A reception robot looks out through a dark window in its face. Behind it, eyes light up and a camera watches visitors; the electronics themselves should stay hidden. Datum: nod axis at the head's middle; x back, z up, in mm.
- Face shell: its inner surface lies at x -126.5 in the middle, -117.7 at y ±75 and -106 at y ±98, at z 60, and curves back above and below.
- Opening in it: about 188 wide at the shell's inner face, from z -18 to 116, with rounded corners and a bevelled rim.
- Camera lens: tip at x -107.5, z 92.
- Neck bowl: a ball of radius 99 about the datum, below z -5; it stands still while the head nods round it.
- Fitted from behind, before the shell goes on the head.
- A hand may press on it with 100 N.
- Smooth and clear enough for the camera; indoors; 20 a year.

The window must be see-through, tinted and curved two ways. Smoked acrylic sheet does this without paint. I vacuum form it from 2.5 mm sheet, which thins to about 2, over a simple form, and trim the edge. At 20 a year a moulded window would need a tool that never pays back.

Its outer face follows the shell's inner surface with 0.1 mm left for glue. The trimmed piece is 196 mm wide and runs from z -23 to 119, so it laps at least 3 mm behind the rim all round. The corners can stay square, because the shell hides them. The lower edge passes the neck bowl with 1.8 mm to spare, so it must not be trimmed any lower.

A hand presses the window away from its glue line: 100 N over roughly 600 x 3 mm is 0.06 MPa on average. Close to one side, some 80 mm of the edge takes nearly all of it: 100 / (80 x 3) = 0.4 MPa, which a bonded edge still carries. The camera's lens stays more than 10 mm behind the acrylic. No screws or holes interrupt the dark surface.

The model, in FreeCAD:

```python
"""Visor."""

import math

import FreeCAD as App
import Part
from FreeCAD import Vector

WALL = 3
HEAD_ROWS = ((0, -130, 137, -61, 180, (2.5, 2.05)), (40, -128, 135, -60, 177, (2.5, 2.05)), (75, -122, 126, -55, 166, (2.4, 2.05)),
             (98, -112, 104, -46, 150, (2.2, 2.05)), (112, -101, 85, -38, 134, (2.05, 2.05)))
VISOR_HALF = 93
VISOR_Z = (-18, 114)
VISOR_LAP = 5
VISOR_T = 2
FAR = 400


def polar(radius, *angles):
    return [(radius * math.cos(math.radians(a)), radius * math.sin(math.radians(a))) for a in angles]


def block(x0, x1, y0, y1, z0, z1):
    return Part.makeBox(x1 - x0, y1 - y0, z1 - z0, Vector(x0, y0, z0))


def section(h, a0, a1, b0, b1, below, above):
    """A closed curve at y = -h; below and above say how full it is: 2 an ellipse, 4 nearly square."""
    points = []
    for c, s in polar(1, *(360 * k / 32 for k in range(32))):
        n = above if s > 0 else below
        r = (abs(c) ** n + abs(s) ** n) ** (-1 / n)
        points.append(Vector((a0 + a1 + (a1 - a0) * r * c) / 2, -h, (b0 + b1 + (b1 - b0) * r * s) / 2))
    curve = Part.BSplineCurve()
    curve.interpolate(Points=points[3:] + points[:3], PeriodicFlag=True, Parameters=[float(k) for k in range(33)])
    return Part.Wire([curve.toShape()])


def even(rows, count):
    """Rows at even steps, on curves that pass through the given ones and never overshoot them."""
    steps = [math.hypot(b[0] - a[0], max(abs(v - u) for u, v in zip(a[1:5], b[1:5]))) for a, b in zip(rows, rows[1:])]
    rates = [[(v - u) / h for u, v in zip(a, b)] for a, b, h in zip(rows, rows[1:], steps)]
    slopes = [rates[0], *([2 * p * q / (p + q) if p * q > 0 else 0 for p, q in zip(a, b)] for a, b in zip(rates, rates[1:])), rates[-1]]
    for i in range(count):
        s, k = i * sum(steps) / (count - 1), 0
        while k < len(steps) - 1 and s > steps[k]:
            s, k = s - steps[k], k + 1
        t, h = s / steps[k], steps[k]
        yield [(1 + 2 * t) * (1 - t) ** 2 * a + t * (1 - t) ** 2 * h * p + t * t * (3 - 2 * t) * b + t * t * (t - 1) * h * q
               for a, b, p, q in zip(rows[k], rows[k + 1], slopes[k], slopes[k + 1])]


def skin(rows, inset=0, ends=(1, 1), count=16):
    """A smooth loft through rows, across along y. inset gives the room inside a wall; ends scales it at the two ends."""
    h0, h1 = rows[0][0], rows[-1][0]
    g0, g1 = h0 + inset * ends[0], h1 - inset * ends[1]
    rows = [(g0 + (h - h0) * (g1 - g0) / (h1 - h0), a0 + inset, a1 - inset, b0 + inset, b1 - inset, *n) for h, a0, a1, b0, b1, n in rows]
    return Part.makeLoft([section(*r) for r in even(rows, count)], True, False, False, 8)


HEAD = tuple((-r[0], *r[1:]) for r in HEAD_ROWS[:0:-1]) + HEAD_ROWS


def head_skin(inset=0):
    return skin(HEAD, inset, count=17)


VISOR_INSET = WALL + 0.6


def behind_visor():
    return skin(HEAD, VISOR_INSET + VISOR_T, (0.8, 0.8), 17)


visor = head_skin(VISOR_INSET)
visor = visor.common(block(-FAR, 0, -VISOR_HALF - VISOR_LAP, VISOR_HALF + VISOR_LAP, VISOR_Z[0] - VISOR_LAP, VISOR_Z[1] + VISOR_LAP))
visor = visor.cut(behind_visor())

result = visor
Part.show(result)
```
